Under the return run of a conveyor belt, a cabinet full of electrics has to be closed so that water dripping from above runs to a drain. The cover lies between two conveyor rails 560 mm apart, on two end rails whose centres are 1,320 mm apart; the cabinet is 1,360 mm long. A third rail supports it lengthwise, 190 mm behind the belt's centreline. M5 screws come at each end rail, 160 mm either side of that centreline, and also hold strips that dam the two ends. The belt passes no lower than 15 mm above the rails. A drain spigot of 17.3 mm bore will be welded on 400 mm left of the middle and 85 mm behind the centreline. Four welded lugs carry two belt idlers, each loaded with about 20 N, 480 mm left and right of the middle. At each idler a clip under the front conveyor rail carries the cover's front edge. Sixty a year.

The cover has to be watertight along its length, take welded fittings and stay under a low belt. I make it a shallow tray from 1.5 mm steel sheet, laser-cut and folded, and powder coat it after the spigot and lugs are welded on.

The two long edges turn up 11 mm. That keeps water in and stiffens the sheet, yet stays 4 mm below the lowest belt. The ends stay open, because the dam strips close them; the tray therefore needs just two parallel bends and no welded corners.

It is 558 mm wide, which leaves 1 mm each side for a compressed sealing tape against the rails. At 1,356 mm long it stops 2 mm short of each cabinet end. Four 5.5 mm holes take the M5 screws. The drain hole is 17.3 mm, the same as the spigot's bore, so no step holds water back. The floor is level, though: a film about 3 mm deep, up to 2 litres in all, can stay in the tray. Only what comes on top of it runs off. The belt passes as little as 13.5 mm above the floor, too low for a hand, so after a leak belt and idlers have to come out before the film can be wiped up, from the ends, with a cloth on a flat stick.

The model, in CadQuery:

```python
"""Roof. Closes the cabinet under the belt's return run. It is a tray: what drips from above runs down its drain, away from the electrics.

The origin is the cabinet's middle, on top of the end rails. x runs to the right and y to the rear; the belt's centreline lies at y = -30.
"""

import cadquery as cq

CELL = 40
HALF = CELL / 2
CLEAR = {3: 3.4, 4: 4.5, 5: 5.5, 6: 6.6, 8: 9}  # clearance holes
CAB_X = 680
SHEET = 1.5
RAIL_X = CAB_X - HALF
SHELF_PITCH = 320  # between the two screws at each end rail
ROOF_L = 2 * CAB_X - 4
ROOF_EDGE_GAP = 1
ROOF_RIM = 11
DRAIN_AT = (-400, 55)
DRAIN_SPIGOT = (17.3, 21.3, 40)
BELT_Y = -30
BETWEEN = 560  # inside the rails

width = BETWEEN - 2 * ROOF_EDGE_GAP

inside = (
    cq.Workplane("XY", origin=(0, BELT_Y, SHEET))
    .box(ROOF_L, width - 2 * SHEET, ROOF_RIM - SHEET, centered=(True, True, False))
    .edges("|X and <Z")
    .fillet(SHEET)
)
screws = (
    cq.Workplane("XY", origin=(0, BELT_Y, 0))
    .rarray(2 * RAIL_X, SHELF_PITCH, 2, 2)
    .circle(CLEAR[5] / 2)
    .extrude(SHEET)
)
drain = cq.Workplane("XY").center(*DRAIN_AT).circle(DRAIN_SPIGOT[0] / 2).extrude(SHEET)

roof = (
    cq.Workplane("XY", origin=(0, BELT_Y, 0))
    .box(ROOF_L, width, ROOF_RIM, centered=(True, True, False))
    .edges("|X and <Z")
    .fillet(2 * SHEET)
    .cut(inside)
    .cut(screws)
    .cut(drain)
)

result = roof
```
